- This is the floor of a diffusion pump's boiler. It passes 1,450 W from a flat 140 mm heater below into 0.3 L of silicone oil above.
- Datum: the oil floor, heights upward.
- Boiler wall: bore 147 mm, opened to 148 mm from below up to a shoulder at −0.6 mm. The joint must be vacuum-tight and flush inside.
- Two sheet rings stand on the floor: 127/129 mm and 143.4/145.4 mm in diameter.
- A 35 mm tube on the axis ends at +1 mm and needs open oil round its foot. Oil must reach it from the rim.
- A central rod seats at +12 mm. Its M6 × 1 end reaches 8 mm below that and pulls up with 1.7 kN.
- An M10 stud is welded under the centre.
- Vacuum above, 1 bar below; oil up to 240 °C.

Heat has to reach the oil without scorching it, so the plate needs surface more than strength. It is turned from stainless 304 plate, and a 10 mm passage is then milled through the fins to let oil flow inward.

Three ring fins, 8 mm high, raise the heated surface from about 170 to 310 cm². They end at 124 mm diameter, inside the first sheet ring. The middle stays an open well 62 mm wide for the tube.

The floor is 8 mm thick. At 94 kW/m² over the heater, and 18 W/m·K in hot 304, that costs about 42 K; 12 mm would cost 63 K. Bending stress from 1 bar is only about 6 to 11 MPa. The rod's 1.7 kN at the centre adds about 39 to 52 MPa; the sum, at most about 62 MPa, stays below the yield of 304, near 110 MPa at 300 °C.

A 14 mm boss carries the rod. Its blind hole ends 1 mm below the oil floor and leaves 7 mm of metal, so the thread cannot leak. The rim has a 1 mm bevel that bears on the wall's shoulder: air pressure pushes it home, and the bevel holds the inside weld.

The model, in FreeCAD:

```python
"""Boiler plate. Its underside is at z = 0 and the oil floor at z = 8; PLATE_Z, FLOOR_Z, FIN_TOP and BOSS_TOP are heights in the pump."""

import FreeCAD as App
import Part
from FreeCAD import Vector

SLIP = 0.1
CLEAR = {3: 3.4, 4: 4.5, 5: 5.5, 6: 6.4, 10: 11}  # clearance holes
PLATE_Z, FLOOR_Z, FIN_TOP, BOSS_TOP = 58, 66, 74, 78  # underside, oil floor, tips of the fins and seat of the jet rod
CHANNELS, CHANNEL_W, FINS_R = (12, 19, 26, 40, 54), 10, 62  # ring channels between the fins; the inner three make one well
PLATE_SEAT_R, PLATE_BEVEL = 74, 1  # the plate's weld bevel lies against a shoulder bored in the wall
PLATE_R, BOSS_R = PLATE_SEAT_R - SLIP, CHANNELS[0] - CHANNEL_W / 2
ROD_D = 6
ROD_IN = 8
ROD_RUNOUT = 1.5

floor = Vector(0, 0, FLOOR_Z - PLATE_Z)
seat = Vector(0, 0, BOSS_TOP - PLATE_Z)
down = Vector(0, 0, -1)
fin_h = FIN_TOP - FLOOR_Z

plate = Part.makeCylinder(PLATE_R, FLOOR_Z - PLATE_Z)
top_edge = max(plate.Edges, key=lambda e: e.CenterOfMass.z)
plate = plate.makeChamfer(PLATE_BEVEL, [top_edge])  # takes the inside weld, which is turned flush for the outer sheet ring

fins = Part.makeCylinder(FINS_R, fin_h, floor)
for r in reversed(CHANNELS):
    channel = Part.makeCylinder(r + CHANNEL_W / 2, fin_h, floor)
    channel = channel.cut(Part.makeCylinder(r - CHANNEL_W / 2, fin_h, floor))
    fins = fins.cut(channel)
# the oil's way inward
way = Part.makeBox(CHANNEL_W, FINS_R - CHANNELS[0] + 2, fin_h,
                   Vector(-CHANNEL_W / 2, -FINS_R - 1, floor.z))
fins = fins.cut(way)

boss = Part.makeCylinder(BOSS_R, BOSS_TOP - FLOOR_Z, floor)
plate = plate.fuse(fins).fuse(boss).removeSplitter()

plate = plate.cut(Part.makeCylinder(CLEAR[ROD_D] / 2, ROD_RUNOUT, seat, down))
plate = plate.cut(Part.makeCylinder(ROD_D / 2, ROD_IN + 2, seat, down))
plate = plate.cut(Part.makeCylinder((ROD_D - 1) / 2, ROD_IN + 5, seat, down))

result = plate.removeSplitter()
Part.show(result)
```
